A servo's output gear and shaft turn 100 degrees each way under 0.59 N m, with a 59 N arm pull at height 15. From the underside of the lower bearing, on the shaft's axis, it meets that bearing (8 mm outside, 0 to 2.5), a sensor coupling (6.8 mm disc, 2.9 to 4.5, with two opposite notches 1.16 wide down to 1.9 mm radius), the sensor's 3 mm shaft ending at 5.1, and an upper bearing (6 mm bore, 9.5 to 12). A nine-tooth pinion (module 0.7, 20 degrees, shift +0.1, 1.1 to 6.25) drives it 2.56 to 1 at 11.3 mm centres, under a 15.4 mm wheel. Fixed posts, from 5.3 mm radius and 6.5 high, have faces 1.5 mm off the lines at ±100 degrees, counted from the direction straight away from the pinion. At mid-travel the coupling's notches lie square to that direction. Above the case, at 12.9, go standard 25-tooth, 5.9 mm horns with a 3 mm self-tapping screw; 100,000 a year.

Wheel, shaft, spline and stop lug are one moulding, so no joint has to carry the torque. The teeth see 0.59 N m / 8.1 mm = 73 N, about 70 MPa by estimate, which calls for PA6-GF30. At the spline's root, round the 2.5 mm screw pilot, torsion is about 20 MPa.

The ratio gives 23 teeth. They are 4.8 mm wide, which fills the height below the idler's wheel. The lower bearing sits inside the hub, which saves height. Above it a pocket with two 1.2 mm keys grips the coupling, and a 3.2 mm hole clears the sensor's shaft. A 6.7 mm collar supports the upper bearing's inner ring.

The lug is 3 mm wide to suit the posts' faces. It reaches 7 mm from the axis, which gives 1.7 mm of radial contact.

The melt enters on the axis and spreads outward, so no weld line lies in a tooth. A drill then removes the sprue from inside the pocket.

The part in CadQuery (millimetres):

```python
"""Output gear. Origin: the underside of its hub. The stop lug points along x."""

import math
import cadquery as cq

DRAFT = 0.5
FINE_EDGE = 0.15
INSIDE_R = 0.4
LEAD_IN = 0.3
FINE_LEAD_IN = 0.2
SPLINE_TOP = 43
OUTPUT_MESH = dict(module=0.7, pinion=9, wheel=23, centres=11.3, shift=0.1, addenda=(1.05, 0.7), backlash=0.04)
PRESSURE_ANGLE = 20
TIP_CLEARANCE, ROOT_ROUND = 0.3, 0.55  # in modules; the second is the height at which a root's round meets the flanks
ALPHA = math.radians(PRESSURE_ANGLE)


def involute(angle):
    return math.tan(angle) - angle


def teeth_of(module, pinion, wheel, centres, shift, addenda, backlash):
    """Pinion and wheel. The wheel takes the rest of the shift that the centres ask for, and each root clears the other's tips."""
    counts = pinion, wheel
    working = math.acos(module * sum(counts) * math.cos(ALPHA) / (2 * centres))
    shifts = shift, sum(counts) * (involute(working) - involute(ALPHA)) / (2 * math.tan(ALPHA)) - shift
    tips = [module * (count / 2 + moved + addendum) for count, moved, addendum in zip(counts, shifts, addenda)]
    return [(module, counts[k], shifts[k], tips[k], centres - tips[1 - k] - module * TIP_CLEARANCE, backlash / 2) for k in (0, 1)]


THIRD_PINION, OUTPUT_WHEEL = teeth_of(**OUTPUT_MESH)
DECK_TOP = 23
FIRST_FACE, SECOND_FACE, OUTPUT_FACE, THIRD_FACE, WHEEL_GAP, WHEEL_ROOM = 1.2, 2, 4.8, 2.9, 0.35, 0.3
FIRST_LEVEL = DECK_TOP + WHEEL_ROOM
SECOND_LEVEL = FIRST_LEVEL + FIRST_FACE + WHEEL_GAP
OUTPUT_LEVEL = SECOND_LEVEL + SECOND_FACE + WHEEL_GAP  # the underside of this wheel and of the pinion that drives it
OUTPUT_TOP = OUTPUT_LEVEL + OUTPUT_FACE
THIRD_TOP = OUTPUT_TOP + WHEEL_GAP + THIRD_FACE  # the top of the idler's wheel
UPPER_BEARING, UPPER_BEARING_LEVEL = (6, 10, 2.5), THIRD_TOP + WHEEL_GAP
LOWER_BEARING, LOWER_BEARING_LEVEL = (5, 8, 2.5), 26.1
SPLINE_TEETH, SPLINE_D, SPLINE_ROOT, SPLINE_LENGTH, SPLINE_LANDS = 25, 5.9, 5.4, 3.8, (0.24, 0.16)  # lands at tip and root, in pitches
HORN_PILOT, HORN_PILOT_DEPTH = 2.5, 8  # for a 3 mm thread-forming horn screw
OUTPUT_WEB, OUTPUT_HUB, COLLAR_D, SHAFT_CORING, SPRUE_DRILL, DRILL_POINT = 1.4, 10.2, 6.7, 1.6, 2.5, 118
LUG_WIDTH = 3
LUG_REACH = 7
LUG_HEIGHT = 2.9
COUPLING_D = 7
COUPLING_THICKNESS = 1.6
KEY_WIDTH = 1.2
KEY_DEPTH = 1.5
COUPLING_LEVEL = OUTPUT_TOP - OUTPUT_WEB - COUPLING_THICKNESS
POST_BORE = 3.2


def lean(height, angle=DRAFT):
    """How far a drafted wall leans over this height."""
    return height * math.tan(math.radians(angle))


def polar(radius, angle):
    return radius * math.cos(math.radians(angle)), radius * math.sin(math.radians(angle))


def level(height, origin):
    """The workplane at a level of the product, for a piece whose origin lies at another."""
    return cq.Workplane("XY", origin=(0, 0, height - origin))


def up(x, z, y=0):
    return cq.Plane((x, y, z), (1, 0, 0), (0, 0, 1))


def down(x, z, y=0):
    return cq.Plane((x, y, z), (1, 0, 0), (0, 0, -1))


def socket(plane, diameter, depth, lead_in=LEAD_IN, draft=0.0):
    """A round seat that runs along the plane's normal, with a lead-in at its mouth."""
    r = diameter / 2
    return (
        cq.Workplane(cq.Plane(plane.origin, plane.xDir, plane.yDir * -1))
        .polyline([(0, 0), (r + lead_in, 0), (r, lead_in), (r - lean(depth - lead_in, draft), depth), (0, depth)])
        .close()
        .revolve(360, (0, 0, 0), (0, 1, 0))
    )


def toothed(workplane, gear):
    """An involute spur gear's outline with full round roots, and a tooth on its x axis."""
    module, teeth, shift, tip, root, thinning = gear
    base, start = module * teeth / 2 * math.cos(ALPHA), root + module * ROOT_ROUND
    radii = [start + (tip - start) * (k / 5) ** 1.5 for k in range(6)]

    def half_tooth(radius):
        on_pitch = (math.pi / 2 + 2 * shift * math.tan(ALPHA) - thinning / module) / teeth
        return math.degrees(on_pitch + involute(ALPHA) - involute(math.acos(min(base / radius, 1))))

    step, low, high = 360 / teeth, half_tooth(start), half_tooth(tip)
    outline = workplane.moveTo(*polar(start, -low))
    for k in range(teeth):
        middle = step * k
        outline = (
            outline.spline([polar(r, middle - half_tooth(r)) for r in radii[1:]], includeCurrent=True)
            .threePointArc(polar(tip, middle), polar(tip, middle + high))
            .spline([polar(r, middle + half_tooth(r)) for r in radii[-2::-1]], includeCurrent=True)
            .threePointArc(polar(root, middle + step / 2), polar(start, middle + step - low))
        )
    return outline.close()


def coupling_section():
    """The round of the sensor coupling, with its two key notches."""
    return (
        cq.Sketch()
        .circle(COUPLING_D / 2)
        .push([(0, -COUPLING_D / 2), (0, COUPLING_D / 2)])
        .rect(KEY_WIDTH, 2 * KEY_DEPTH, mode="s")
        .reset()
    )


z = LOWER_BEARING_LEVEL
seat, spline_foot = UPPER_BEARING[0] / 2, SPLINE_TOP - SPLINE_LENGTH

# Wheel, hub, shaft and lug
wheel = toothed(level(OUTPUT_LEVEL, z), OUTPUT_WHEEL).extrude(OUTPUT_FACE)
hub = cq.Workplane("XY").circle(OUTPUT_HUB / 2).extrude(OUTPUT_LEVEL - z)
shaft = (
    cq.Workplane("XZ", origin=(0, 0, -z))
    .polyline([(0, OUTPUT_TOP), (COLLAR_D / 2, OUTPUT_TOP), (COLLAR_D / 2, UPPER_BEARING_LEVEL), (seat, UPPER_BEARING_LEVEL),
               (seat, UPPER_BEARING_LEVEL + UPPER_BEARING[2]), (SPLINE_D / 2, spline_foot), (0, spline_foot)])
    .close()
    .revolve(360, (0, 0, 0), (0, 1, 0))
)
reach = COLLAR_D / 2 + 0.5
collar_foot = cq.selectors.BoxSelector(
    (-reach, -reach, OUTPUT_TOP - z - 0.1), (reach, reach, OUTPUT_TOP - z + 0.1), boundingbox=True
)
lug = level(OUTPUT_TOP, z).box(LUG_REACH, LUG_WIDTH, LUG_HEIGHT, centered=(False, True, False))
gear = wheel.union(hub).union(shaft).edges(collar_foot).fillet(INSIDE_R).union(lug)

# Spline, with a lead-in for the horn
step, tip, root = 360 / SPLINE_TEETH, SPLINE_LANDS[0] / 2, (1 - SPLINE_LANDS[1]) / 2
tooth = ((SPLINE_ROOT / 2, -root), (SPLINE_D / 2, -tip), (SPLINE_D / 2, tip), (SPLINE_ROOT / 2, root))
lead_in = (
    cq.Workplane("XZ", origin=(0, 0, SPLINE_TOP - z))
    .polyline([(SPLINE_D / 2 - LEAD_IN, 0), (SPLINE_D / 2 + LEAD_IN, -2 * LEAD_IN), (SPLINE_D / 2 + LEAD_IN, 0)])
    .close()
    .revolve(360, (0, 0, 0), (0, 1, 0))
)
spline = (
    level(spline_foot, z)
    .polyline([polar(r, step * (k + part)) for k in range(SPLINE_TEETH) for r, part in tooth])
    .close()
    .extrude(SPLINE_LENGTH)
    .cut(lead_in)
)
gear = gear.union(spline).cut(socket(down(0, SPLINE_TOP - z), HORN_PILOT, HORN_PILOT_DEPTH, draft=DRAFT))

# Bearing seat, keyed pocket of the coupling, and room for the potentiometer's shaft
funnel = cq.Solid.makeCone(
    COUPLING_D / 2 + FINE_EDGE, COUPLING_D / 2, COUPLING_LEVEL - z - LOWER_BEARING[2], pnt=cq.Vector(0, 0, LOWER_BEARING[2])
)
gear = (
    gear.cut(socket(up(0, 0), LOWER_BEARING[1], LOWER_BEARING[2]))
    .cut(cq.Workplane(obj=funnel))
    .cut(level(COUPLING_LEVEL, z).placeSketch(coupling_section()).extrude(COUPLING_THICKNESS))
    .cut(socket(up(0, OUTPUT_TOP - OUTPUT_WEB - z), POST_BORE, SHAFT_CORING, FINE_LEAD_IN))
)

# The gear is filled from its axis, so that no weld line lies in a tooth; a drill takes the sprue off here
drill_point = cq.Solid.makeCone(
    SPRUE_DRILL / 2, 0, lean(SPRUE_DRILL / 2, 90 - DRILL_POINT / 2), pnt=cq.Vector(0, 0, OUTPUT_TOP - OUTPUT_WEB + SHAFT_CORING - z)
)
result = gear.cut(cq.Workplane(obj=drill_point))
```
